The side walls of our 20-foot generator container are divided into bays for doors, louvres and sheet panels. Please design the narrow upright that stands between two bays.

It reaches from the bottom rail, whose top is 172 mm above the ground and 40 mm deep, with the floor level behind it, to the top rail, whose underside is at 2,760 mm. The bottom rail is a channel of 5 mm sheet that opens outward, with bends rounded to 11 mm outside; the top rail is a box with corners rounded to 6 mm. The top rail is 60 mm deep from the wall's outer face, and the upright may not stand further in. Neighbouring bays end 60 mm apart, and their sheets and door frames butt against the upright's flanks. On most uprights a lining batten 40 mm wide runs up the middle of the back.

When a crane lifts the container by its top corners, the uprights help to hang the floor from the roof. As the worst case, let one upright take a whole side's half of 15 t. Outdoor use; 720 a year.

All four sides of this upright are used: sheets meet both flanks, the front is part of the outer wall, and the batten lies on the back. A closed box section offers a face to each, where an open channel would lack one. Stock box of S235, 60 x 60 x 3 mm, only has to be sawn to 2,588 mm, the distance between the rails.

The outer corners are rounded to 6 mm, which leaves 48 mm of flat. The 40 mm batten therefore lies flat on the back.

Half of 15 t is 15,000 x 9.81 / 2 = 73.6 kN. On a section of 661 mm2 that is 111 MPa. At the foot only the front 29 mm stand on the flat of the rail, before its bend, or 323 mm2, which alone would make a mean of 228 MPa against a yield of 235. That would only hold if the pull ran through the middle of this seat, 8 mm in from the front. It runs up the middle of the upright, 30 mm in, and the lever of 22 mm would add 73.6 x 22 = 1,619 N m. On a section modulus of 11.7 cm3 that is 138 MPa on top of the 111, or 249 in all: on the bare rail the foot would yield in the worst case, and the rail's 5 mm lip would bend sooner still.

The rail's designer is therefore asked to back it under the whole foot with two pieces, 60 mm wide, welded to the rail's web and to the plate above them. One stands in the rail's mouth: a channel folded from 5 mm sheet, 35 mm deep and 145 mm high. Its legs point to the web, so that its back stands under the upright's front wall, and their corners are cut off by 7 mm to clear the rail's bends. The other stands behind the web under the floor: flat bar 60 x 20 mm, 100 mm high, since legs of 20 mm are too short to fold in 5 mm sheet. Where an open floor beam is in the way, the bar is sawn to fit on both sides of the beam's web. One upright in six stands partly on a closed beam. There the floor's designer is asked for a 5 mm plate across the beam's inside, 15 mm from its end and so under the upright's back wall, and the bar fills the rest.

Behind the rail the upright is welded to the floor as well. With the backing in place, 593 mm2 carry the load, centred within 1 mm of the upright's middle, at 124 MPa. The floor hangs on the rail's web, 8 mm further in, and this lever adds 73.6 x 8 = 589 N m, or 50 MPa: 174 in all, against the yield of 235.

The ends are square and plain, since both rails lie level. At the head, the front and back walls meet the top rail's rounded corners. The seams there fill the gap of up to 6 mm, so that these two walls hang on the rail's side walls: the flanks alone have 288 mm2 on the rail's flat, which would make 256 MPa. The flanks pull on the rail's underside, which is 3 mm thick and gives in the middle, so that by the usual rule for box joints only half their width counts. That leaves 3 x (2 x 54 + 2 x 30) = 504 mm2, at 146 MPa. The model shows only the upright, without its welds; the backing belongs to the rail and the floor, and has to be in their drawings before the upright is made.

CAD program (build123d, mm):

```python
"""Slim pillar."""

import math
from build123d import *

WALL = 60  # depth of pillars and top rails
FLOOR = 172
EAVES = 2760  # the seams here fill the gap at the top rail's rounded corners
SLIM_PILLAR = 60


def outline(*points):
    """A face through corners (u, v) or (u, v, radius)."""
    corners = [Vector(p[0], p[1]) for p in points]
    ends, edges = [], []
    for k, (point, here) in enumerate(zip(points, corners)):
        radius = point[2] if len(point) > 2 else 0
        if not radius:
            ends.append((here, here, None))
            continue
        back, on = (corners[k - 1] - here).normalized(), (corners[(k + 1) % len(corners)] - here).normalized()
        half = math.acos(back.dot(on)) / 2
        start, end = (here + way * (radius / math.tan(half)) for way in (back, on))
        crown = here + (back + on).normalized() * (radius / math.sin(half) - radius)
        ends.append((start, end, Edge.make_three_point_arc(start, crown, end)))
    for (_, end, arc), (start, _, _) in zip(ends, ends[1:] + ends[:1]):
        edges += [arc] if arc else []
        edges += [Edge.make_line(end, start)] if (start - end).length > 1e-6 else []
    return Face(Wire(edges))


def rect(u0, u1, v0, v1, radius=0):
    return outline((u0, v0, radius), (u1, v0, radius), (u1, v1, radius), (u0, v1, radius))


def pierced(face, holes):
    return Face(face.outer_wire(), [hole.outer_wire() for hole in holes])


def hollow(u0, u1, v0, v1, wall):
    """A cold-formed box section."""
    return pierced(rect(u0, u1, v0, v1, 2 * wall), [rect(u0 + wall, u1 - wall, v0 + wall, v1 - wall, wall)])


VIEWS = {"X": (Plane.YZ, Vector(1, 0, 0)), "Y": (Plane.XZ, Vector(0, 1, 0)), "Z": (Plane.XY, Vector(0, 0, 1))}


def pads(axis, starts, length, sketch, mode=Mode.ADD):
    """Extrudes one sketch or several along an axis, from each of the starts. A sketch is in (y, z) for X, (x, z) for Y and (x, y) for Z."""
    plane, way = VIEWS[axis]
    faces = [Pos(way * start) * (plane * face) for start in starts for face in (sketch if isinstance(sketch, list) else [sketch])]
    extrude(faces, amount=abs(length), dir=way * math.copysign(1, length), mode=mode)


def pad(axis, start, end, sketch, mode=Mode.ADD):
    pads(axis, [start], end - start, sketch, mode)


def stock(axis, start, end, sketch):
    """A piece of one section: a sawn length, a flat blank or a plain folding."""
    with BuildPart() as piece:
        pad(axis, start, end, sketch)
    return piece.part


wide = SLIM_PILLAR

result = stock("Z", FLOOR, EAVES, hollow(-wide / 2, wide / 2, 0, WALL, 3))
```
